This is the small gear on a toy drone's motor, giving a 6:1 reduction. Measure from the motor's front face, outward along its shaft.

The shaft is 1.0 mm in diameter and ends at 5.0 mm. A straight knurl, 1.08 mm over its ridges, runs from 1.4 to 4.6 mm. The motor's nose stands out 0.5 mm and must not be touched.

The mating wheel is acetal: 60 teeth, module 0.4, 20° pressure angle, profile shift -0.4, with its face between 1.9 and 4.3 mm. Centres are 14.0 mm when running and 13.94 mm at the closest. The backlash is already taken off the wheel. A cover closes the space at 5.5 mm, and the well round the gear is 5.8 mm wide.

Torque reaches 1.2 mN m at about 36,000 rpm, with no lubrication after assembly. Make 600,000 a year.

A 6:1 ratio against 60 teeth means 10 teeth. Unshifted, so few teeth would be undercut at 20°. A shift of +0.4 almost avoids that, and it cancels the wheel's -0.4, so the centres stay at 14 mm.

The tips are kept long, at 5.0 mm diameter, and the teeth are thinned by only 0.01 mm, to hold the overlap between tooth pairs. Deep roots leave room for the wheel's tips at the closest centres.

Tooth force is small: 1.2 mN m / 2 mm = 0.6 N. Moulded PA6 carries it, and it runs well dry against acetal.

The 0.99 mm bore presses onto the knurl, which cuts in and carries the torque. About 1 mm of plastic remains between bore and tooth roots. A 0.2 mm chamfer at the motor end leads the shaft in. At 3.9 mm long, the gear overlaps the wheel's face at both sides and clears the motor's nose by 0.5 mm.

The model, in build123d:

```python
"""Pinion. Its outer end is on z = 0, 4.9 mm from the motor's front face; +z points toward the motor."""

import math
from build123d import *

MODULE = 0.4
PINION_TEETH = 10
SHIFT = 0.4
PRESSURE = 20
PINION_THIN = 0.01
DEDENDUM = 1.5  # modules: leaves the tips room at the closest centres
PINION_L = 3.9
PINION_TIP_D = 5
PINION_BORE = 0.99


def polar(r, angle):
    return r * math.cos(math.radians(angle)), r * math.sin(math.radians(angle))


def rod(d, z0, z1):
    return Solid.make_cylinder(d / 2, abs(z1 - z0), Plane((0, 0, min(z0, z1))))


def teeth(count, shift, tip_d, thin):
    """An involute outline with a tooth on +x."""
    pitch_r, angle = MODULE * count / 2, math.radians(PRESSURE)
    base_r, root_r = pitch_r * math.cos(angle), pitch_r - MODULE * (DEDENDUM - shift)
    half = (MODULE * (math.pi / 2 + 2 * shift * math.tan(angle)) - thin) / (2 * pitch_r) + math.tan(angle) - angle
    start = max(base_r, root_r)
    radii = [start + (tip_d / 2 - start) * share for share in (0, 0.15, 0.5, 1)]
    flank = [(r, math.degrees(half - math.tan(math.acos(base_r / r)) + math.acos(base_r / r))) for r in radii]
    with BuildSketch() as outline:
        with BuildLine():
            for k in range(count):
                mid, foot = 360 * k / count, flank[0][1]
                for hand in (-1, 1):
                    Spline([polar(r, mid + hand * a) for r, a in flank])
                    if root_r < base_r:
                        Line(polar(root_r, mid + hand * foot), polar(base_r, mid + hand * foot))
                Line(polar(tip_d / 2, mid - flank[-1][1]), polar(tip_d / 2, mid + flank[-1][1]))
                Line(polar(root_r, mid + foot), polar(root_r, mid + 360 / count - foot))
        make_face()
    return outline.sketch


with BuildPart() as pinion:
    extrude(teeth(PINION_TEETH, SHIFT, PINION_TIP_D, PINION_THIN), amount=PINION_L)
    add(rod(PINION_BORE, 0, PINION_L), mode=Mode.SUBTRACT)
    chamfer(pinion.edges().filter_by(GeomType.CIRCLE).sort_by(Axis.Z)[-1], 0.2)

result = pinion.part
```
